At each lower corner of a 400 kg floor-standing machine, a plate joins an 80 mm square post to two 45 mm rails and carries a castor and a levelling foot; one design must suit all four corners, 120 a year. Measured from the post's axis, the post has four M6 threads on a 62 mm square; the rails start at its inner faces, flush with its outer ones, and have 8 mm T-slots 17.5 mm outward of the axis, for twin nuts with two M6 threads 22 mm apart; the castor's M12 x 15 stem stands 7 mm outward in both directions; the foot's M16 stud stands 102 mm along the front or rear rail, in line with its slot, and rises through a 19 mm hole in that rail. No M12 or M16 nut can be held inside the post or the rails, and one castor or foot may carry about 2.2 kN when someone leans on the machine's open drawer.

The plate has to tie three profiles together and take castor and foot from below. It is laser-cut from 12 mm stainless steel 304, then drilled, countersunk and tapped. Because no M12 or M16 nut can be held inside post or rail, castor and foot screw into the plate itself; 12 mm gives the M16 stud six turns. Each leg has an M16 thread, since the foot's rail lies to the left at two corners and to the right at the others. Eight countersunk M6 holes take four screws into the post and two into each rail. The legs reach 118 mm from the post's axis, 16 mm past the foot. A bare 45 mm leg without help from the rail would see 2200 × 48 / ((45 − 13.4) × 12²/6) = 139 MPa at its first countersink. A straight edge between the leg tips fills the corner and lowers that.

The model, in FreeCAD:

```python
"""Castor plate."""

import FreeCAD as App
import Part
from FreeCAD import Vector

O, X, Y, Z = Vector(0, 0, 0), Vector(1, 0, 0), Vector(0, 1, 0), Vector(0, 0, 1)
SIDES = (-1, 1)
CLEAR = {3: 3.4, 4: 4.5, 5: 5.5, 6: 6.6, 8: 9}
CASTOR_OUT = 7
CORNER_LEG = 118
CORNER_NUT = 65
CASTOR_PLATE = 12
POST, POST_R = 80, 10
POST_PORTS = 62
RAIL = 45
TWIN_NUT = 22  # between the threads of a twin nut
FOOT_LEG = 102


def corners_of(size):
    return [Vector(s * size[0] / 2, t * size[1] / 2, 0) for s in SIDES for t in SIDES]


def pair_of(apart, at, along):
    return [at + along * (s * apart / 2) for s in SIDES]


def holes(d, at, deep):
    return [Part.makeCylinder(d / 2, deep, p) for p in at]


def turned(profile, at):
    """Revolves a profile of (diameter, z)."""
    points = [Vector(d / 2, 0, z) for d, z in profile]
    body = Part.Face(Part.makePolygon(points + points[:1])).revolve(O, Z, 360)
    return [body.translated(p) for p in at]


def countersunk(m, at, deep):
    head = 2.24 * m
    return turned([(0, 0), (head, 0), (CLEAR[m], (head - CLEAR[m]) / 2), (CLEAR[m], deep), (0, deep)], at)


POST_SCREWS = corners_of((POST_PORTS, POST_PORTS))


def corner_screws(inset):
    """Where a corner plate is screwed to its two rails, from the post's axis."""
    line = (RAIL - POST) / 2 + inset
    return pair_of(TWIN_NUT, Vector(CORNER_NUT, line, 0), X) + pair_of(TWIN_NUT, Vector(line, CORNER_NUT, 0), Y)


def corner_plate(leg, inset, thick):
    a, b = -POST / 2, RAIL - POST / 2 + inset
    outline = [Vector(x, y, 0) for x, y in [(a, a), (leg, a), (leg, b), (b, leg), (a, leg), (a, a)]]
    plate = Part.Face(Part.makePolygon(outline)).extrude(Z * thick)
    uprights = [e for e in plate.Edges if e.BoundBox.ZLength > thick / 2]
    return plate.makeFillet(POST_R, uprights)


FOOT_HOLES = [Vector(FOOT_LEG, (RAIL - POST) / 2, 0), Vector((RAIL - POST) / 2, FOOT_LEG, 0)]  # one in each leg, so that the plate serves any corner

p = corner_plate(CORNER_LEG, 0, CASTOR_PLATE)
p = p.cut(countersunk(6, POST_SCREWS + corner_screws(0), CASTOR_PLATE))
p = p.cut(holes(12, [Vector(-CASTOR_OUT, -CASTOR_OUT, 0)], CASTOR_PLATE))
p = p.cut(holes(16, FOOT_HOLES, CASTOR_PLATE))

result = p
Part.show(result)
```
